- Job: hold the foot of a sheet-metal splash cover to a machined steel base, at six places inside the cover.
- Datum: the base's floor, and the wall's inner face.
- Wall: 2 mm sheet, with a 4.5 mm hole 17 mm above the floor for an M4 x 8 screw from outside. At three places it is flat, at three it curves with a 124 mm inside radius.
- Base: an M5 thread, 10 deep, 17 mm in from the flat wall and 17.2 mm in from the curved one.
- Room at the curved wall: an indexing wheel turns 26 mm above the floor. A dog under it passes 9 mm above the floor, and comes within 23 mm of the wall.
- The cover comes off for service, and nobody can reach inside to hold a nut.
- Load: the cover stands on the base by itself; the screws keep it from lifting or shifting.
- Damp, with some coolant.
- 1,200 a year.

Nobody can hold a nut inside, so the thread must be in the bracket. I make it from 4 mm S235: an M4 thread then has 4 / 0.7, or more than five turns. It is laser-cut, bent once and zinc-plated against the damp.

One shape serves flat and curved walls. It is 14 mm wide, and on a 124 mm radius such a flat face stands off by only 0.2 mm in the middle, which the screw can bridge.

The upright leg is 23 mm high, which leaves 3 mm under the wheel. The foot is 24 mm long, with a 5.5 mm hole 17 mm from the heel. A button head on it ends less than 7 mm above the floor, lower than the dog. The head also stays 4 mm clear of the bend's inside radius, and sits flat.

Both holes are drilled after bending and measured from the heel, so the bend's scatter does not move the cover's screw away from its hole.

The part in build123d (millimetres):

```python
"""Cover angle."""

from build123d import *

CLEAR = {2.5: 2.9, 3: 3.4, 4: 4.5, 5: 5.5, 6: 6.6, 8: 9, 10: 11}
FLOOR = 20
COVER_SCREW_Z = 37
ANGLE_L, ANGLE_W, ANGLE_H, ANGLE_T, ANGLE_SCREW = 24, 14, 23, 4, 17
DOWN = (Align.CENTER, Align.CENTER, Align.MAX)
X = Vector(1, 0, 0)


def facing(point, way, x_dir=None):
    """A place whose z points along way."""
    return Plane(origin=point, z_dir=way, x_dir=x_dir).location


def folded(plane, t, *corners):
    """Section of sheet t thick along its mid-line, bent to an inside radius of t."""
    with BuildSketch(plane) as section:
        with BuildLine():
            FilletPolyline(*corners, radius=1.5 * t)
        trace(line_width=t)
    return section.sketch


def bore(d, depth):
    Cylinder(d / 2, depth, align=DOWN, mode=Mode.SUBTRACT)


m = ANGLE_T / 2
with BuildPart() as angle:
    extrude(folded(Plane.XZ, ANGLE_T, (-ANGLE_L, m), (-m, m), (-m, ANGLE_H)), amount=ANGLE_W / 2, both=True)
    with Locations((-ANGLE_SCREW, 0, ANGLE_T)):
        bore(CLEAR[5], ANGLE_T)
    with Locations(facing((0, 0, COVER_SCREW_Z - FLOOR), X)):
        bore(4, ANGLE_T)

result = angle.part
```
